Cooling air for a router motor comes from a fan on the rear of its shaft. Measure z from the shaft's end toward the motor.

- Shaft: 9.98 mm in diameter with two flats 8 mm apart, up to an 11.6 mm shoulder at z = 15.7. An M4 screw with a 15 mm washer closes the end.
- Air enters at the middle of the rear cover and must leave outward, into ducts along the motor.
- The shaft may turn either way, at 18,000 rpm.
- Fixed parts: cover posts outside a 73 mm circle; screw heads outside a 67 mm circle from z = 16; end shield at z = 20.
- Warm air with some dust.
- 200 are needed each year, without a mould.

Either direction of rotation rules out curved blades, so nine straight radial ones are used, 1.8 mm thick and reaching 64 mm in diameter. That leaves 1.5 mm to the nearest screw heads' circle.

A 2 mm disc, 56 mm across, closes the motor side, and the hub flares into it, which turns the incoming air outward.

At 18,000 rpm the pull at a blade's root is about 1,000 × 1,885² × (0.032² − 0.009²) / 2 = 1.7 MPa, small for PA12. Printing in nylon powder makes blades, disc and shaped bore in one piece with no mould.

The bore has two flats 8.1 mm apart, so the shaft drives the fan by its flats and the screw only holds it on. A 12 mm recess in the motor side lets the shaft's shoulder seat at the right depth.

CAD program (CadQuery, mm):

```python
"""Fan. Straight blades, so that it blows either way round."""

import cadquery as cq

FAN_D, FAN_L, FAN_BORE, FAN_FLAT, FAN_BLADES = 64, 16, 10, 4, 9

fan = (
    cq.Workplane("XZ")
    .polyline([
        (0, 0),
        (8, 0),
        (9, 1),
        (9, FAN_L - 5),
        (13, FAN_L - 2),
        (FAN_D / 2 - 4, FAN_L - 2),
        (FAN_D / 2 - 4, FAN_L),
        (0, FAN_L),
    ])
    .close()
    .revolve(360, (0, 0, 0), (0, 1, 0))
)

blades = (
    cq.Workplane("XY", origin=(0, 0, 2))
    .polarArray(FAN_D / 4 + 4, 0, 360, FAN_BLADES)
    .rect(FAN_D / 2 - 8, 1.8)
    .extrude(FAN_L - 3)
)

bore = (
    cq.Workplane("XY")
    .circle(FAN_BORE / 2 + 0.05)
    .extrude(FAN_L - 0.3)
    .intersect(cq.Workplane("XY").rect(2 * FAN_FLAT + 0.1, 2 * FAN_BORE).extrude(FAN_L - 0.3))
)

recess = cq.Workplane("XY", origin=(0, 0, FAN_L - 0.3)).circle(6).extrude(1)

result = fan.union(blades).cut(bore).cut(recess)
```
